Joining ball nut to rod, this piston slides in a 32 mm honed bore and keeps the nut from turning. Heights are from the nut's seat. The nut's body is 25.5 mm in diameter and 24 long above the seat; its M20 × 1 nose reaches 10 below, where the end of an M18 × 1 rod must butt on it. Two plastic guide bands are 29 mm inside and 4.8 wide. Two opposite plastic keys, 6 wide, 10 long and 5.6 high, run in keyways reaching 18.5 mm from the axis. A split ring magnet, 30 × 24 × 4, is centred at −14.5. Rubber rings of the same size sit at both ends, and everything together must measure 61 mm end to end. A stall brings 660 N and 0.5 N m. Greased, enclosed; 200 a year.

Nut and rod must be in line, so both threads, the nut's seat and the grooves are turned in one chucking, from 6061. It never touches the bore: at 31 mm it has 0.5 mm all round, and the guide bands do the sliding.

The body is 55 mm long. The upper rubber ring adds 4 mm; the lower one fits over a 2 mm step and adds 2, making 61. Band grooves start 4.5 and 48 mm from the lower end, close to both ends, to resist tilting.

The nut sinks into a 25.7 mm recess and pulls down on its seat, so the thin wall behind the upper band groove carries no test force. A stall on the upper rubber ring does load it: 660 N on about 142 mm² makes 5 N/mm². The key pockets are milled just below the seat, where the bore narrows to the M20 thread and 2.5 mm of wall remains under their floors. A 0.5 N m torque puts only about 15 N on each key. The magnet's groove is 4.2 mm wide.

The model, in FreeCAD:

```python
"""Piston. Ball nut from above, rod from below: the rod's end locks against the nut's nose.

z = 0 is the piston's lower end, 31 mm below the nut's seat."""

import FreeCAD as App
import Part
from FreeCAD import Vector

STROKE, ROD_OUT = 100, 39
OVERRUN = 2  # from each end of the stroke to its bumper
LEAD_IN = 0.5
FINE = 1  # the pitch of every thread from M8 up
BARREL_L = 188
BARREL_Z = 313
BARREL_TOP = BARREL_Z + BARREL_L
KEYWAY_W = 6
SPIGOT_L = 3
UPPER_SWITCH_Z, LOWER_SWITCH_Z = 458, 349
SWITCH_REACH = (UPPER_SWITCH_Z - LOWER_SWITCH_Z - STROKE) / 2  # a reed closes with the magnet this far from its middle; each switch is slid to its trip point
NUT_L = 24
NOSE_D = 20
PISTON_D, PISTON_L, NUT_ROOM = 31, 55, 25.7
NUT_SEAT = PISTON_L - NUT_L
NOSE_TAP, NOSE_CORE = 11.5, 13.2
STEP_D, STEP_L = 23.9, 2  # the lower bumper's seat; the magnet's groove is as deep
RING_T = 4
BAND_BORE = 29
BAND_GROOVE_W = 5
BAND_GROOVES = (4.5, 48)
KEY_W = KEYWAY_W
KEY_L = 10
KEY_H = 5.6
KEY_FLOOR = 12.5
KEY_Z = 25
PISTON_Z = BARREL_TOP - SPIGOT_L - RING_T - PISTON_L - ROD_OUT - OVERRUN
MAGNET_Z = UPPER_SWITCH_Z - SWITCH_REACH - ROD_OUT - PISTON_Z  # its middle, on the piston
MAGNET_GROOVE_W = RING_T + 0.2
PISTON_GROOVES = [(BAND_GROOVES[0], BAND_GROOVE_W, BAND_BORE), (MAGNET_Z - MAGNET_GROOVE_W / 2, MAGNET_GROOVE_W, STEP_D), (BAND_GROOVES[1], BAND_GROOVE_W, BAND_BORE)]  # z, width, floor
ROD_D = 18


def half_section(*points):
    """The section of a turned piece from (diameter, z) pairs."""
    corners = [Vector(d / 2, 0, z) for d, z in points]
    return Part.Face(Part.makePolygon(corners + corners[:1]))


grooves = [point for z, width, floor in PISTON_GROOVES for point in ((PISTON_D, z), (floor, z), (floor, z + width), (PISTON_D, z + width))]
section = half_section((ROD_D, 0), (STEP_D - 2 * LEAD_IN, 0), (STEP_D, LEAD_IN), (STEP_D, STEP_L), (PISTON_D, STEP_L), *grooves,
                       (PISTON_D, PISTON_L - LEAD_IN), (PISTON_D - 2 * LEAD_IN, PISTON_L), (NUT_ROOM + 2 * LEAD_IN, PISTON_L), (NUT_ROOM, PISTON_L - LEAD_IN),
                       (NUT_ROOM, NUT_SEAT), (NOSE_D, NUT_SEAT), (NOSE_D, NUT_SEAT - NOSE_TAP), (NOSE_D - FINE, NUT_SEAT - NOSE_TAP),
                       (NOSE_D - FINE, NUT_SEAT - NOSE_CORE), (ROD_D, NUT_SEAT - NOSE_CORE))
piston = section.revolve(Vector(0, 0, 0), Vector(0, 0, 1), 360)

y = KEY_W / 2
low, high = KEY_Z - (KEY_L - KEY_W) / 2, KEY_Z + (KEY_L - KEY_W) / 2  # centres of the slot's round ends
for side in (-1, 1):
    x = side * KEY_FLOOR
    slot = Part.Wire([
        Part.LineSegment(Vector(x, y, low), Vector(x, y, high)).toShape(),
        Part.Arc(Vector(x, y, high), Vector(x, 0, high + y), Vector(x, -y, high)).toShape(),
        Part.LineSegment(Vector(x, -y, high), Vector(x, -y, low)).toShape(),
        Part.Arc(Vector(x, -y, low), Vector(x, 0, low - y), Vector(x, y, low)).toShape(),
    ])
    piston = piston.cut(Part.Face(slot).extrude(Vector(side * KEY_H, 0, 0)))

result = piston
Part.show(result)
```
